Over the hot space of a benchtop vacuum oven, this shelf carries about 8 kg of electrics and valves, and joins all earth wires and the casing electrically. In mm from its rear face and centreline, it rests on side panel flanges threaded at 24 and 179, ±218; on 20 wide arms from 296 forward, threaded at 328.5 and 357.5, ±218, with an M4 earth stud at 305, +218; and on wire rails threaded at 31, ±85; the rear panel is holed at 0 and ±200, 12 above the shelf's underside, and the fascia begins at 369. It holds a relay (194, -121 and -169), safety relay (119 and 179, -55), terminal strip (84 and 114, -160) and supply plate (272, -117 and -183), under which two screw heads 5.6 across and 2.4 high stand out at 252.5 and 291.5, -150, passes wires at 19, ±55, and lifts off over pipe nuts 25.4 across at 124, +110 and 16.2 at 124, -110, between cover lips 460 apart and, at its rear edge, cover flanges 440 apart; 400 a year.

Earthing decides the finish. The deck is 1.5 mm galvanised DX51D, laser-cut, folded and left unpainted, so that earth studs, toothed washers and the side panels' flanges all touch bare zinc. Paint would have to be masked at each of these places.

It is 368.5 mm long, which leaves 0.5 mm before the fascia, and 459 mm wide, to lie between the cover's lips. The rear edge is folded up by 20 mm and takes the rear panel's screws. The front edge is folded down by 20 mm to stiffen it; at 412 mm wide, this flange passes between the two arms with 2 mm on each side.

Two holes of 28 and 20 mm are larger than the pipes need: they let the union nuts through, so the deck lifts off while the pipes stay on the chamber. Relays and supply plate screw into pressed-in nuts, because the underside can't be reached once the deck is down. Pairs of slots take cable ties along the wires' routes.

The part in CadQuery (millimetres):

```python
"""Deck. The origin is the middle of its underside, with x forward and z up.
Places in the product count x from 1 mm behind the deck's rear face, so each x is 1 more than from that face."""

import cadquery as cq

WIDTH = 480
SKIN, SHEET = 1, 1.5  # sheet gauges; each is bent at an inside radius of its thickness
REAR, FRONT = SKIN, 386  # x of the side panels' edges
REAR_LIP = 20
DECK_LIP = 20
COVER_LIP = 10
LIP_SPAN = WIDTH - 2 * REAR_LIP - 4  # the rear lip lies between the cover's rear flanges
BEARER_W = 20
FASCIA_D, SEAM_GAP = 16, 0.5
FASCIA_X = FRONT - SHEET  # back of the fascia's face
DECK_L, DECK_W = FRONT - FASCIA_D - SEAM_GAP - REAR, WIDTH - 2 * COVER_LIP - 1
GUSSET_L = 64
DECK_SCREW_X, DECK_SCREW_Y, GUSSET_SCREWS = (25, 180), 218, (9, 38)
LIP_SCREW_Z, DECK_SCREW_PITCH = 12, 200  # in the rear lip of the deck
RISER_X = 125
VALVE_Y = 110
BIG = {"nut hole": 28}
SMALL = {"nut hole": 20}
STRIP_XY = (100, -160)
STRIP_POLES = 5
STRIP_PITCH = 10
RELAY_XY = (195, -145)
RELAY_PITCH = 47.6
SAFETY_XY = (150, -55)
SAFETY_PITCH = 60
SUPPLY_XY = (273, -150)
SUPPLY_PITCH = 39
SUPPLY_PLATE_PITCH = 66
EARTH_XY = [(75, -95), (100, -30), (350, -153), (350, -192), (50, -210)]  # for cord, chamber, supply, fascia and cover
CASING_EARTH_X = 306
GROMMET_XY = [(20, -55), (20, 55)]
GROMMET_HOLE = 16
TIE_XY = [(140, -205), (235, -205), (280, -205), (55, -55), (255, -85), (140, -5), (270, -5)]  # bridges for cable ties
WIRE_RAIL_X = 21
WIRE_RAIL_Y = 85
WIRE_RAIL_FOOT = 22
CLEAR = {4: 4.5}  # clearance holes
CLINCH = {3: (4.2, 6.3, 1.5), 4: (5.4, 7.9, 2)}  # clinch nuts: hole, body, height
PAN = {3: (5.6, 2.4)}  # head across, high

BOTH = (-1, 1)
DECK_X = REAR + DECK_L / 2  # the deck's middle in the product

# x, y in the product
DECK_SEATS = [(x, s * DECK_SCREW_Y) for s in BOTH for x in DECK_SCREW_X]
GUSSET_SEATS = [(FASCIA_X - GUSSET_L + x, s * DECK_SCREW_Y) for s in BOTH for x in GUSSET_SCREWS]
RELAY_SEATS = [(RELAY_XY[0], RELAY_XY[1] + s * RELAY_PITCH / 2) for s in BOTH]
SAFETY_SEATS = [(SAFETY_XY[0] + s * SAFETY_PITCH / 2, SAFETY_XY[1]) for s in BOTH]
STRIP_SEATS = [(STRIP_XY[0] + s * (STRIP_POLES - 2) * STRIP_PITCH / 2, STRIP_XY[1]) for s in BOTH]
SUPPLY_SEATS = [(SUPPLY_XY[0] + s * SUPPLY_PITCH / 2, SUPPLY_XY[1]) for s in BOTH]
SUPPLY_PLATE_SEATS = [(SUPPLY_XY[0], SUPPLY_XY[1] + s * SUPPLY_PLATE_PITCH / 2) for s in BOTH]
RAIL_HEAD_SEATS = [(WIRE_RAIL_X + WIRE_RAIL_FOOT / 2, s * WIRE_RAIL_Y) for s in BOTH]


def flange(span, high, t):
    """A flange folded up along the y axis, its outer face on x = 0."""
    return (
        cq.Workplane("XZ")
        .moveTo(-3 * t, 0)
        .lineTo(-2 * t, 0)
        .tangentArcPoint((0, 2 * t), relative=False)
        .lineTo(0, high)
        .lineTo(-t, high)
        .lineTo(-t, 2 * t)
        .tangentArcPoint((-2 * t, t), relative=False)
        .lineTo(-3 * t, t)
        .close()
        .extrude(span / 2, both=True)
    )


def on_deck(points):
    """A workplane on the deck's underside, with these places in the product."""
    return cq.Workplane("XY", origin=(-DECK_X, 0, 0)).pushPoints(points)


deck = cq.Workplane("XY").rect(DECK_L - 4 * SHEET, DECK_W).extrude(SHEET)

# two slots that a cable tie passes; the wires run along x
tie_slots = [(x, y + s * 9 / 2) for x, y in TIE_XY for s in BOTH]
deck = deck.cut(on_deck(tie_slots).slot2D(8, 3).extrude(SHEET))

for points, d in (
    ([(RISER_X, VALVE_Y)], BIG["nut hole"]),  # the deck lifts off over the risers' union nuts
    ([(RISER_X, -VALVE_Y)], SMALL["nut hole"]),
    (DECK_SEATS + GUSSET_SEATS + RAIL_HEAD_SEATS, CLEAR[4]),
    (SUPPLY_SEATS, PAN[3][0] + 2),
    (GROMMET_XY, GROMMET_HOLE),
    (EARTH_XY, 4),
    ([(CASING_EARTH_X, DECK_SCREW_Y)], CLEAR[4]),
    (RELAY_SEATS + SUPPLY_PLATE_SEATS + SAFETY_SEATS, CLINCH[4][0]),
    (STRIP_SEATS, CLINCH[3][0]),
):
    deck = deck.cut(on_deck(points).circle(d / 2).extrude(SHEET))

# the rear lip turns up, and takes clinch nuts
rear_lip = (
    flange(LIP_SPAN, DECK_LIP, SHEET)
    .rotate((0, 0, 0), (0, 0, 1), 180)
    .translate((-DECK_L / 2, 0, 0))
)
lip_holes = (
    cq.Workplane("YZ", origin=(-DECK_L / 2 - 1, 0, LIP_SCREW_Z))
    .pushPoints([(i * DECK_SCREW_PITCH, 0) for i in (-1, 0, 1)])
    .circle(CLINCH[4][0] / 2)
    .extrude(SHEET + 2)
)

# the front lip turns down
front_lip = (
    flange(2 * DECK_SCREW_Y - BEARER_W - 4, DECK_LIP, SHEET)
    .rotate((0, 0, 0), (1, 0, 0), 180)
    .translate((DECK_L / 2, 0, SHEET))
)

result = deck.union(rear_lip.cut(lip_holes)).union(front_lip)
```
